We need the steering knuckle for two corners of a 1:10 8x8 truck, 60 pieces a year. Origin: middle of the vertical kingpin; Y points out to the wheel, Z up.

The axle's fork holds the knuckle from above and below, with inner faces at z = ±16.7. Two M3 screws on the kingpin axis clamp flanged bushes against the knuckle at z = ±16 and reach 6 mm into it. The fork's arms are 10 mm wide at the pin and 15 mm wide from y = -8.5 to -12.5; the knuckle steers up to 22 degrees between them.

A drive joint, 17 mm across, turns about the origin and reaches y = 12.5. Its axle runs in bearings 10 x 15 x 4 at y = 12.5 to 16.5 and 22 to 26; the wheel hub starts there. The wheel's rim turns round the knuckle, with a bore of at least 43 mm from y = 11 to 21.5 and of 26 mm from there to y = 28.5.

The track rod's ball is screwed down by an M3 screw at x = -20, y = -15, on a seat at z = 24; the ball's centre lies 4.4 mm above it. With the wheel blocked, the rod pushes with up to 90 N. The tyre adds up to 37 N at y = 30. Outdoor use, with grit.

The blocked wheel governs: 90 N at the end of the steering arm, with nothing to give way. PETG printed in one piece suits 60 a year and this awkward shape, with support under the arm and both ears. It stands on its wheel end, so the bearing bores print round; the shoulder of the lower seat is sloped to print without support.

That position puts the arm's bending across the layers. The arm therefore tapers without a step, from 8.8 mm wide at its elbow to 7 mm at the eye, and climbs past the axle's fork to the seat at z = 24. A web up to 6.5 mm thick, sloped underneath, ties it to the upper ear. I still estimate 16 MPa at the ear's root, where the layers hold about 17, so this needs a test.

Ears from 9.5 to 16 mm above and below the middle take the kingpin screws in 2.5 mm holes. A 24 mm barrel holds both bearings, and a 19 mm opening clears the joint.

The model, in CadQuery:

```python
"""Mirrored knuckle."""

import math
import cadquery as cq

PILOT = 2.5
LEAD_IN = 0.4
AXLE_Z = 62
HUB_END = 108
HUB_BEARING = (10, 15, 4)
SEAT_GRIP = 0.05  # how tight a bearing's seat is; the slicer's size compensation is set on a sample so that it prints to size
AXLE_D = 24
AXLE_BORE = 13
YOKE_D = 17
YOKE_SEAT = 12.5
KINGPIN_Y, KNUCKLE_EAR = 82, (9.5, 16)
ARM_TIP, ARM_TOP, ARM_WIDE = (20, -15), 86, (8.8, 7)  # the steering arm tapers from its elbow to its eye


def bar(width, a, b, start, end):
    """A round-ended strip between two points, from one height to another."""
    angle = math.degrees(math.atan2(b[1] - a[1], b[0] - a[0]))
    middle = ((a[0] + b[0]) / 2, (a[1] + b[1]) / 2, start)
    return cq.Workplane("XY", origin=middle).slot2D(math.dist(a, b) + width, width, angle).extrude(end - start)


def spun(points):
    """Revolves (radius, y) points about the Y axis."""
    return cq.Workplane("XY").polyline(points).close().revolve(360, (0, 0, 0), (0, 1, 0))


def bearing_seat(size, mouth, way):
    """A seat with a lead-in, as deep as the bearing is wide."""
    r, floor = (size[1] - SEAT_GRIP) / 2, mouth + way * size[2]
    return spun([(0, mouth), (r + LEAD_IN, mouth), (r, mouth + way * LEAD_IN), (r, floor), (0, floor)])


def sloped_shoulder(mouth):
    """Eases the shoulder of a hub bearing's seat that opens onto the bed, so that it prints without support."""
    floor, r = mouth - HUB_BEARING[2], HUB_BEARING[1] / 2 - 0.3
    return spun([(0, floor), (r, floor), (r - 1, floor - 1.2), (0, floor - 1.2)])


def knuckle():
    """The origin is the middle of the kingpin; the arm reaches along X."""
    end, top = HUB_END - KINGPIN_Y, ARM_TOP - AXLE_Z
    root, elbow, tip = (1.5, 14), (14.5, -1), ARM_TIP
    slant = math.degrees(math.atan2(tip[0] - elbow[0], elbow[1] - tip[1]))
    reach = math.dist(elbow, tip)
    ear_in, ear_out = KNUCKLE_EAR

    taper = (
        cq.Workplane("XY", origin=(*elbow, 8))
        .transformed(rotate=(0, 0, slant))
        .polyline([(ARM_WIDE[0] / 2, 0), (-ARM_WIDE[0] / 2, 0), (-ARM_WIDE[1] / 2, -reach), (ARM_WIDE[1] / 2, -reach)])
        .close()
        .extrude(top - 8)
    )
    eye = cq.Workplane("XY", origin=(*tip, 8)).circle(9 / 2).extrude(top - 8)
    # a web under the fork ties the arm to the upper ear
    web = cq.Workplane("XY", origin=(0, 0, ear_in)).polyline([(0, 0), elbow, root]).close().extrude(ear_out - ear_in)
    side_view = (
        cq.Workplane("YZ")
        .polyline([(20, 8), (20, 14), (11, 17.5), (-8, top), (-25, top), (-25, top - 7), (-12, top - 7), (6, 10), (9, 10), (9, 8)])
        .close()
        .extrude(30, both=True)
    )
    arm = bar(ARM_WIDE[0], root, elbow, 8, top).union(taper).union(eye).union(web).intersect(side_view)

    hub = spun([(0, YOKE_SEAT), (AXLE_D / 2, YOKE_SEAT), (AXLE_D / 2, end - 0.6), (AXLE_D / 2 - 0.6, end), (0, end)])
    body = (
        arm.union(hub)
        .union(bar(10, (0, 0), (0, YOKE_SEAT + 2), ear_in, ear_out))
        .union(bar(10, (0, 0), (0, YOKE_SEAT + 2), -ear_out, -ear_in))
    )

    kingpin = cq.Workplane("XY").circle(PILOT / 2).extrude(ear_out, both=True)
    eye_hole = cq.Workplane("XY", origin=(*tip, 8)).circle(PILOT / 2).extrude(top - 8)
    yoke_room = cq.Workplane("XZ", origin=(0, 5, 0)).circle((YOKE_D + 2) / 2).extrude(5 - YOKE_SEAT)
    bore = cq.Workplane("XZ", origin=(0, YOKE_SEAT, 0)).circle(AXLE_BORE / 2).extrude(YOKE_SEAT - end)
    return (
        body.cut(kingpin)
        .cut(eye_hole)
        .cut(yoke_room)
        .cut(bore)
        .cut(bearing_seat(HUB_BEARING, YOKE_SEAT, 1))
        .cut(bearing_seat(HUB_BEARING, end, -1))
        .cut(sloped_shoulder(end))
    )


result = knuckle().mirror("YZ")
```
